This screw works a wire clamp: it stands on a brass tongue and pulls a threaded cage upwards. Heights count from the tongue's top face.

- Cage: M2.5 x 0.45 thread in a roof 1.65 high. The roof's top is at 1.9 when open and 4.8 when shut.
- Housing: a bore of 4.1 mm, tapering to 4.05, from height 5.1 to 8.2. There a lip of 3.65 mm must keep the screw in.
- Tool: 0.6 x 3.5 mm flat blade, from above.
- Loads: 0.4 N·m, up to 1,300 N on the tip, and 80 N of push.
- Turned back too far, it must run free of the thread before its head can push on the lip.
- Dry cabinet air, -40 to 105 °C.
- 600,000 a year.

With 600,000 a year, heading and thread rolling waste almost no metal, and 23MnB4 suits both and hardens afterwards. The screw is then zinc plated.

The head is 3.95 mm across, so it turns in the bore but cannot pass the lip. Its slot is 0.7 mm wide and 0.8 mm deep for the blade. The shank is 5.7 mm long and threaded up to 5.0 mm, which leaves 0.2 mm of thread in hand when the clamp is shut.

The tip is a flat dog point, 1.9 mm across and 0.7 mm long. It spreads the load on the brass: 1,300 N over 2.8 mm² is about 460 MPa, which is why the screw is hardened. It is also narrower than the thread's core. When the screw is backed out past open, its last full thread leaves the cage after a rise of 0.9 mm, while its head would need 1.2 mm to reach the lip. The tapered start of the thread runs out in between, so free running on the point is to be tested.

The model, in OpenSCAD:

```openscad
// Clamp screw.

$fn = 96;

THREAD = 2.5;
SHANK_L = 5.7;
DOG_D = 1.9;
DOG_L = 0.7;
HEAD_D = 3.95;
HEAD_H = 1.3;
HEAD_R = 0.2;
DRIVE_W = 0.7;
DRIVE_DEPTH = 0.8;

eps = 0.01;

// Points of a quarter circle about (u, v), counterclockwise from the angle start
function quarter(u, v, r, start) =
    let (n = $fn / 4)
    [for (i = [0:n]) [u + r * cos(start + 90 * i / n), v + r * sin(start + 90 * i / n)]];

// Slotted terminal screw with the flat end of its dog point at z = 0
top = SHANK_L + HEAD_H;

difference() {
    rotate_extrude()
        polygon(concat(
            [[0, 0], [DOG_D / 2, 0], [DOG_D / 2, DOG_L],
             [THREAD / 2, DOG_L + (THREAD - DOG_D) / 2], [THREAD / 2, SHANK_L]],
            quarter(HEAD_D / 2 - HEAD_R, SHANK_L + HEAD_R, HEAD_R, -90),
            quarter(HEAD_D / 2 - HEAD_R, top - HEAD_R, HEAD_R, 0),
            [[0, top]]
        ));
    translate([0, 0, top])
        cube([HEAD_D + 2 * eps, DRIVE_W, 2 * DRIVE_DEPTH], center = true);
}
```
